A small roller under a conveyor steers the returning belt. It hangs in two brackets, one at each end, and shifting either bracket lengthwise by 10 mm each way steers the belt. Design the bracket.

Datum: the roller's axis in mid-setting, x toward the outlet, z up.
- Above, the bed's foot bar: underside at z = 11, 40 mm wide, with M8 threads at x = 69 and 95.
- The roller's fixed axle ends against the bracket and takes an M8 × 30 screw.
- Two guard bars also end against it: one M6 × 30 screw at x = 34, z = 2, and two at x = -36 and -52, z = -4.
- A fixed pan covers everything beyond x = -40, with its underside at z = 5.

The belt presses each bracket down with 300 N. Sawdust. Needed: 80 a year.

One profile cut by laser from 20 mm S235 plate holds roller and both guard bars, so they keep their distances when the roller is steered. The M8 and M6 screws pass through plain holes of 9 and 6.6 mm.

The foot is 12 mm thick and runs out to x = 130. Both bolts stand in one slot, milled 9 mm wide with 46 mm between its end centres: 26 mm for the bolts' pitch and 20 for the travel. The slot leaves 11 mm of width. At the far end of travel the nearest bolt is 79 mm from the roller, so the foot bends with 300 × 79 / (11 × 12² / 6) = 90 N/mm². That is safe for S235.

Toward the pan the bracket narrows to a nose 14 mm high. Its top is at z = 3, so it slides 2 mm under the pan.

The model, in OpenSCAD:

```openscad
// Tracking hanger.

$fn = 96;
eps = 0.01;

SIDES = [-1, 1];  // both ways along x
CLEAR_6 = 6.6;  // clearance holes
CLEAR_8 = 9;
BED_Z = 730;
BED_H = 90;
BED_TOP = BED_Z + BED_H;
DECK_T = 3;
DECK_TOP = BED_TOP + DECK_T;
BELT_T = 3;
ROLLER_D = 90;
ROLLER_Z = DECK_TOP - ROLLER_D / 2;
TRACK_D = 50;
TRACK_LIFT = 14;
TRACK_Z = ROLLER_Z - ROLLER_D / 2 - BELT_T - TRACK_D / 2 + TRACK_LIFT;
HANGER_W = 20;
HANGER_R = 20;
HANGER_L = 130;
HANGER_H = 41;
HANGER_FOOT_T = 12;
HANGER_FILLET = 6;
HANGER_SLOT_X = 82;  // both bolts stand in one slot
HANGER_SCREW_PITCH = 26;
HANGER_SLIDE = 20;
NIP_BAR = 16;  // keeps fingers from where the belt runs onto the roller
NIP_BAR_T = 10;
NIP_GAP = 4;
NIP_X = (TRACK_D + NIP_BAR_T) / 2 + NIP_GAP;  // from the roller's axis
NIP_Z = BED_Z - 1 - NIP_BAR / 2 - TRACK_Z;
LAP_BAR = 30;  // a bar behind the roller laps under the pan wherever the hangers are set, and keeps fingers from another roller over the pan
LAP_SCREW_X = 8;
HANGER_NOSE_H = 14;
HANGER_NOSE_R = 3;
LAP_X = -(TRACK_D + LAP_BAR) / 2 - NIP_GAP;  // from the roller's axis
LAP_Z = -4;
NIP_SCREWS = [[NIP_X, NIP_Z], for (s = SIDES) [LAP_X + s * LAP_SCREW_X, LAP_Z]];

drop = BED_Z - TRACK_Z;
web = NIP_X + NIP_BAR / 2;
low = drop - HANGER_H;

module nose() {
    length = LAP_BAR / 2 - LAP_X;
    translate([-length, LAP_Z - HANGER_NOSE_H / 2])
        offset(r = HANGER_NOSE_R) offset(delta = -HANGER_NOSE_R)
            square([length, HANGER_NOSE_H]);
}

module outline() {
    difference() {
        union() {
            translate([0, low + HANGER_R]) circle(HANGER_R);
            // rounds the inner corner between web and foot
            offset(r = -HANGER_FILLET) offset(delta = HANGER_FILLET)
                polygon([
                    [-HANGER_R, low + HANGER_R], [0, low], [HANGER_R, low],
                    [web, low + HANGER_R], [web, drop - HANGER_FOOT_T],
                    [HANGER_L, drop - HANGER_FOOT_T], [HANGER_L, drop], [-HANGER_R, drop]
                ]);
            nose();
        }
        circle(d = CLEAR_8);
        for (p = NIP_SCREWS)
            translate(p) circle(d = CLEAR_6);
    }
}

module slot() {
    translate([HANGER_SLOT_X, 0, drop - HANGER_FOOT_T - eps])
        linear_extrude(HANGER_FOOT_T + 2 * eps)
            hull()
                for (s = SIDES)
                    translate([s * (HANGER_SCREW_PITCH + HANGER_SLIDE) / 2, 0])
                        circle(d = CLEAR_8);
}

module hanger() {
    difference() {
        rotate([90, 0, 0])
            linear_extrude(HANGER_W, center = true) outline();
        slot();
    }
}

hanger();
```
